- Job: soft edge round the nose of a 300 kg tug that closes a contact strip when it touches something.
- Nose: end face 260 mm wide, then 30° chamfers 180 mm long back to hull sides 440 mm apart.
- A steel clamping rail, 4 mm thick and 13 mm high, follows the nose with its centre 39.5 mm above the floor. It starts 55 mm along each chamfer. The contact strip, 2 mm thick and 10 mm high, is stuck on its outer face.
- Seven M4 screws run from the nose into the rail: at 0 and ±75 mm on the end face, at 80 and 150 mm along each chamfer. A lead passes at −105 mm.
- Height available: 20 to 60 mm above the floor. The tug runs in a 500 mm wide tunnel.
- Contact at 0.1 m/s; the tug then brakes at 1 m/s².
- Indoors, mopped floors, 5 to 40 °C. 240 a year.

Braking from 0.1 m/s takes 0.1² / (2 × 1) = 5 mm, and switching and folded rubber need room too. A solid strip would hardly yield, so the bumper is hollow: 20 mm high, 25 mm deep, with 3 mm walls. That leaves 13 mm between the front wall and the contact strip on the straight runs.

Ribs 3 mm thick, every 30 mm, end 1 mm short of the strip. They press it first and then buckle. That 1 mm, 5 mm of braking and 3 mm of rib lying flat take 9 of the 13 mm. The other 4 mm give strip, controller and drives 40 ms at 0.1 m/s to start braking; time them before the mould is ordered.

The two front corners are rounded at 33 mm outside and 30 mm inside, concentric with the strip, which keeps 13 mm all the way round. A softer outside radius of 55 mm would leave 9.6 mm in front of the strip, 10.6 mm along the travel, and so only 16 ms.

The rail clamps the 3 mm back wall against the nose. Slots open at the bottom let the bumper drop over the screws and the lead, so no hole has to be threaded over them.

EPDM stands wet floors. The hollow is open below, so a two-part mould can core it with a straight pull. The sides stand out only 6 mm from the hull, 452 mm overall. The outer edges are rounded, 5 mm above and 2 mm below.

CAD program (build123d, mm):

```python
"""Bumper. Here z = 0 is its underside, which sits 29 mm above the floor; x runs outward from the middle of the tug."""

from functools import cache
from math import atan2, cos, degrees, radians, sin, tan
from build123d import *

def polar(r, angle, centre=(0, 0)):
    return (centre[0] + r * cos(radians(angle)), centre[1] + r * sin(radians(angle)))


SIDES = (-1, 1)
HALF_W = 220
WALL_T = 4
CORNER_X, NOSE_X, CHAMFER = 990, 1146, 30
NOSE_Y = HALF_W - (NOSE_X - CORNER_X) * tan(radians(CHAMFER))
NOSE_Z = 29
BUMPER_H, BUMPER_OUT, BUMPER_SIDE, BUMPER_X, BUMPER_HEEL_R = 20, 25, 6, 940, 2
BUMPER_WALL, BUMPER_RAIL, HOLLOW_FROM, RIB_PITCH = 3, (4, 13), 55, 30  # the bumper is hollow, and hangs on a rail
BUMPER_RAIL_Z = NOSE_Z + BUMPER_H - BUMPER_WALL - BUMPER_RAIL[1] / 2
BUMPER_SCREW_Y, BUMPER_SCREW_S = (-75, 0, 75), (80, 150)  # across the end face and along the chamfers
TAPE_T = 2
TAPE_HOLE = (-105, BUMPER_RAIL_Z)
CUT = Mode.SUBTRACT


def outline(points):
    """A polygon; a third number rounds that corner."""
    area = sum(a[0] * b[1] - b[0] * a[1] for a, b in zip(points, points[1:] + points[:1]))
    with BuildSketch() as sketch:
        Polygon(*[p[:2] for p in (points if area > 0 else points[::-1])], align=None)
        for x, y, r in (p for p in points if len(p) > 2):
            fillet(sketch.vertices().sort_by_distance((x, y, 0))[0], r)
    return sketch.sketch


def nose_line(inset):
    """Corner and tip of the nose's plan, inset from the outside."""
    return (CORNER_X - inset * tan(radians(CHAMFER / 2)), HALF_W - inset), (NOSE_X - inset, NOSE_Y - inset * tan(radians(45 - CHAMFER / 2)))


def on_chamfer(s, inset, side=1):
    """The point s along the nose's chamfer from its corner, inset from the outside."""
    x, y = polar(-inset, 90 - CHAMFER, polar(s, -CHAMFER, (CORNER_X, HALF_W)))
    return (x, side * y)


def both_sides(half):
    """An outline from its half at +y."""
    return half + [(p[0], -p[1], *p[2:]) for p in half[::-1]]


BUMPER_SCREWS = ([((NOSE_X, y, BUMPER_RAIL_Z), (1, 0, 0)) for y in BUMPER_SCREW_Y]
                 + [((*on_chamfer(along, 0, s), BUMPER_RAIL_Z), (*polar(1, s * (90 - CHAMFER)), 0)) for s in SIDES for along in BUMPER_SCREW_S])
TAPE_WAY = ((NOSE_X, *TAPE_HOLE), (1, 0, 0))


def nose_band(start, inner, outer):
    """The plan of a band that follows the nose from start on one chamfer to the other, between two distances from its skin."""
    tip = lambda out: (*nose_line(-out)[1], 2 * WALL_T + out)
    return outline(both_sides([tip(inner), on_chamfer(start, -inner), on_chamfer(start, -outer), tip(outer)]))


def bumper_plan(inset=0):
    """The bumper's plan; its front corners are concentric with the tape switch, so that the room before it stays the same."""
    out = BUMPER_OUT - inset
    knee = on_chamfer((out * cos(radians(CHAMFER)) - BUMPER_SIDE + inset) / sin(radians(CHAMFER)), -out)
    return outline(both_sides([(BUMPER_X - 20, HALF_W + BUMPER_SIDE - inset), (*knee, 60 - inset), (*nose_line(-out)[1], 2 * WALL_T + out)]))


TAPE_FACE = BUMPER_WALL + BUMPER_RAIL[0] + TAPE_T


def bumper_hollow():
    """The room in the bumper, open below, and the slots by which it drops over the screws. Its ribs press the tape switch, and then buckle."""
    ribs = [Pos(NOSE_X, k * RIB_PITCH) for k in range(-4, 5)]
    ribs += [Pos(*on_chamfer(HOLLOW_FROM + k * RIB_PITCH - 5, 0, s)) * Rot(0, 0, s * (90 - CHAMFER)) for s in SIDES for k in range(1, 5)]
    with BuildPart() as hollow:
        with BuildSketch():
            add(nose_band(HOLLOW_FROM - 2, BUMPER_WALL, BUMPER_OUT))
            add(bumper_plan(BUMPER_WALL), mode=Mode.INTERSECT)
            with Locations(*[rib * Pos(TAPE_FACE + 1, 0) for rib in ribs]):
                Rectangle(BUMPER_OUT, BUMPER_WALL, align=(Align.MIN, Align.CENTER), mode=CUT)
        extrude(amount=BUMPER_H - BUMPER_WALL)
        with Locations(*[Pos(x, y) * Rot(0, 0, degrees(atan2(way[1], way[0]))) for (x, y, _), way in BUMPER_SCREWS + [TAPE_WAY]]):
            Box(BUMPER_WALL + 1, 5, BUMPER_RAIL_Z - NOSE_Z + 2.5, align=(Align.MIN, Align.CENTER, Align.MIN))
    return hollow.part


@cache
def make_bumper():
    side = HALF_W + BUMPER_SIDE
    with BuildPart() as bumper:
        extrude(bumper_plan(), BUMPER_H)
        for level, r in ((BUMPER_H, 5), (0, BUMPER_HEEL_R)):
            fillet([e for e in bumper.edges().filter_by_position(Axis.Z, level - 0.1, level + 0.1) if e.center().X > BUMPER_X - 19], r)
        with BuildSketch():
            add(outline(both_sides([(BUMPER_X - 30, side + 5), (BUMPER_X, side + 5), (BUMPER_X, HALF_W), nose_line(0)[0], (*nose_line(0)[1], 2 * WALL_T)])))
        extrude(amount=BUMPER_H, mode=CUT)
        add(bumper_hollow(), mode=CUT)
    return bumper.part


result = make_bumper()
```
